- This cap closes the front of a 28 mm square stepper motor, holds its front bearing and carries the whole motor on the customer's machine.
- Datum: joint face on the stator, z forward. The stator's bore is 16 mm H6 and must centre the cap.
- Machine: spigot 22 mm, +0/-0.05, 2 mm high; four M2.5 threads on a 23 mm square, free for at least 3 mm from the mounting face.
- Four M2.5 tie screws arrive from behind on the same square and reach z = 3.25.
- Bearing: 14 mm outside, from z = -0.5 to 3.5, sliding.
- In front of it sits an M15 x 0.5 adjusting ring, 4.8 mm long with a 1.8 mm plain nose, to be set ±0.5 mm.
- Coil ends: between 8.45 mm from the axis and an octagon 25.5 mm across flats, up to z = 4.3.
- Thrust: 165 N forward through the ring. Warm, dry air.
- 20,000 a year.

One piece has to centre the rotor, carry the thrust and bolt to the machine, so accurate cuts go into a cheap blank: die-cast A380, then turned and tapped.

The lip, 15.995 mm and 1.4 mm long, and the 14 mm bearing seat are cut in one chucking, which keeps rotor and stator bore in line. The lip's wall is 1 mm.

The cap is 6.75 mm thick. Tie screws use 3.25 mm of the through-tapped corner threads, and the remaining 3.5 mm serves the customer.

The ring's thread is 3.95 mm deep from the spigot's end. That takes its threaded length and lets it go 0.5 mm further in. Below it, a 14.5 mm bore gives the threading tool its run-out.

An octagonal cavity 5.4 mm deep clears the coil ends round a 16.5 mm bearing boss and leaves a 1.35 mm floor. Its walls have 2° of draft, the outside 1°.

The model, in CadQuery:

```python
"""Front cap."""

import math

import cadquery as cq

FRAME = 28
CAP_R = 2.5
FRONT_L = 6.75
BOLTS = 23
BOLT_D = 2.5
PILOT_D, PILOT_H = 21.98, 2
EDGE_BREAK = 0.2
CHAMFER = 0.3
CAVITY, CAVITY_DEEP, BOSS_D = 12.95, 5.4, 16.5  # room for the coil ends round the bearing boss
DRAFT_OUT = 1
DRAFT_IN = 2
POLES = 8
BORE = 16
LIP_D, LIP_H = BORE - 0.005, 1.4  # h6 in the honed H6 bore
POLE_ANGLE = 360 / POLES
BEARING_OD = 14
RING_D = 15
RING_PITCH = 0.5
RING_ADJUST = 0.5
NOSE_L = 1.8
RING_ROOM = 5.25  # from the pilot's end to the bearing
RING_THREAD = RING_ROOM - NOSE_L + RING_ADJUST


def octagon(apothem):
    radius = apothem / math.cos(math.radians(POLE_ANGLE / 2))
    return cq.Sketch().regularPolygon(radius, POLES, POLE_ANGLE / 2)


def cap_block(length, edge):
    """A cap's outside; its rim lies on the stator at z = 0."""
    outline = cq.Sketch().rect(FRAME, FRAME).vertices().fillet(CAP_R)
    return (
        cq.Workplane("XY")
        .placeSketch(outline)
        .extrude(length, taper=DRAFT_OUT)
        .faces(">Z")
        .edges()
        .chamfer(edge)
    )


def cap_shell(block):  # hollowed for the coil ends
    boss = cq.Workplane("XY").circle(BOSS_D / 2).extrude(CAVITY_DEEP, taper=-DRAFT_IN)
    cavity = (
        cq.Workplane("XY")
        .placeSketch(octagon(CAVITY).vertices().fillet(1.1))
        .extrude(CAVITY_DEEP, taper=DRAFT_IN)
        .cut(boss)
        .faces(">Z")
        .edges()
        .fillet(0.8)
    )
    return block.cut(cavity)


def machined_cap(shell, corner_hole):
    # lip that centres the cap in the stator's bore
    lip = cq.Workplane("XY").circle(LIP_D / 2).circle(BEARING_OD / 2).extrude(-LIP_H)
    return (
        shell.union(lip)
        .faces("<Z or >Z")
        .edges()
        .chamfer(EDGE_BREAK)
        .faces(">Z")
        .workplane(origin=(0, 0, 0))
        .rarray(BOLTS, BOLTS, 2, 2)
        .hole(corner_hole)
    )


shell = (
    cap_shell(cap_block(FRONT_L, CHAMFER))
    .faces(">Z")
    .workplane(origin=(0, 0, 0))
    .circle(PILOT_D / 2)
    .extrude(PILOT_H)
    # bearing seat, and the ring's thread with its run-out
    .faces(">Z")
    .workplane(origin=(0, 0, 0))
    .cboreHole(BEARING_OD, RING_D, RING_THREAD)
    .faces(">Z")
    .workplane(origin=(0, 0, 0))
    .hole(RING_D - RING_PITCH, RING_ROOM)
)

result = machined_cap(shell, BOLT_D)
```
